A handling head travels along a beam at 500 mm/s, within an operator's reach. This part closes the front, top and upper rear of the head. Two flat side plates of 1.5 mm steel sheet, with vents and fixing screws, will be welded to it and cut to its profile.

Datum: y = 0 is the rear face of the head's back plate, y runs to the rear, and z = 0 is the head's foot.
- Side plates: inner faces at x = ±40.5.
- A slide moves up and down inside; its screw heads reach y = -52.
- Fixed parts reach z = 354 from y = -37 to 0, and a motor reaches z = 353.5 from y = 0 to 94.
- A wrist plate rises to z = -3 below the front.
- Behind the back plate, an arm has its top at z = 247. Cables up to 6 mm thick cross it forward to the motor.
- The finished cover is lowered over the head.
- 120 a year, indoors, white like the rest of the cell.

The cover carries no load, so 1.5 mm DC01 is enough. It is laser-cut and bent as one strip, which leaves only the two side seams to weld; powder coating follows the welding.

The strip is 81 mm wide and fits between the side plates. Its front stands at y = -62, so the inner face clears the slide's screw heads by 8.5 mm. It ends at z = 22, 25 mm above the wrist's highest place, and the side plates must be cut to end there too. The wrist plate rises under this bare sheet edge within the operator's reach, and a finger needs a gap of 25 mm (ISO 13854); a front down to the head's foot would leave 3 mm, which is 22 mm too little. A second finger trap is still open: behind the slide, the back plate and the slide's rail end at z = 0, and the wrist plate closes to 3 mm under them. A finger can get there from the side, from behind and through the notch in the slide's foot. The cure is asked of the designers of three neighbours, before the head is made: the slide 22 mm longer, the back plate fixed 22 mm higher on the beam, so that the wrist keeps its working heights, and the chain bracket under the rear arm 22 mm longer. The wrist plate would then stop at z = -25, 25 mm below back plate and rail. Until those parts are changed, the head can crush a finger there. The top is at 357, which leaves 1.5 mm over the fixed parts, and the rear wall at y = 100 leaves 4.5 mm behind the motor.

That rear wall comes down only to z = 258. The 11 mm between it and the arm lets the cables through, and with the foot open the cover can drop over the finished head.

The upper front edge, which faces the operator, is rolled to a radius of 20 mm. The rear edge is a plain tight bend.

CAD program (FreeCAD, mm):

```python
"""Head cover. Front, top and rear of a head in one strip, welded between two sides."""

import math

import FreeCAD as App
import Part
from FreeCAD import Vector

SHEET = 1.5
HEAD_W, HEAD_H, HEAD_D, HEAD_REACH, HEAD_STEP, HEAD_R = 84, 357, 62, 100, 258, 20
FRONT_FOOT = 22  # leaves a finger 25 mm over the wrist plate's highest place

half = HEAD_W / 2 - SHEET


def point(y, z):
    """A point of the strip's profile, on the cover's left end."""
    return Vector(-half, y, z)


def line(a, b):
    return Part.makeLine(point(*a), point(*b))


def bend(center, r, side):
    """A quarter arc over the top of its center, to the front (side -1) or the rear (side 1)."""
    y, z = center
    d = r * math.sqrt(0.5)
    return Part.Arc(point(y + side * r, z), point(y + side * d, z + d), point(y, z + r)).toShape()


front, rear, top = -HEAD_D, HEAD_REACH, HEAD_H
front_bend = (front + HEAD_R, top - HEAD_R)
rear_bend = (rear - 2 * SHEET, top - 2 * SHEET)

profile = Part.Wire([
    line((front, FRONT_FOOT), (front, front_bend[1])),
    bend(front_bend, HEAD_R, -1),
    line((front_bend[0], top), (rear_bend[0], top)),
    bend(rear_bend, 2 * SHEET, 1),
    line((rear, rear_bend[1]), (rear, HEAD_STEP)),
    line((rear, HEAD_STEP), (rear - SHEET, HEAD_STEP)),
    line((rear - SHEET, HEAD_STEP), (rear - SHEET, rear_bend[1])),
    bend(rear_bend, SHEET, 1),
    line((rear_bend[0], top - SHEET), (front_bend[0], top - SHEET)),
    bend(front_bend, HEAD_R - SHEET, -1),
    line((front + SHEET, front_bend[1]), (front + SHEET, FRONT_FOOT)),
    line((front + SHEET, FRONT_FOOT), (front, FRONT_FOOT)),
])
cover = Part.Face(profile).extrude(Vector(2 * half, 0, 0))

result = cover
Part.show(result)
```
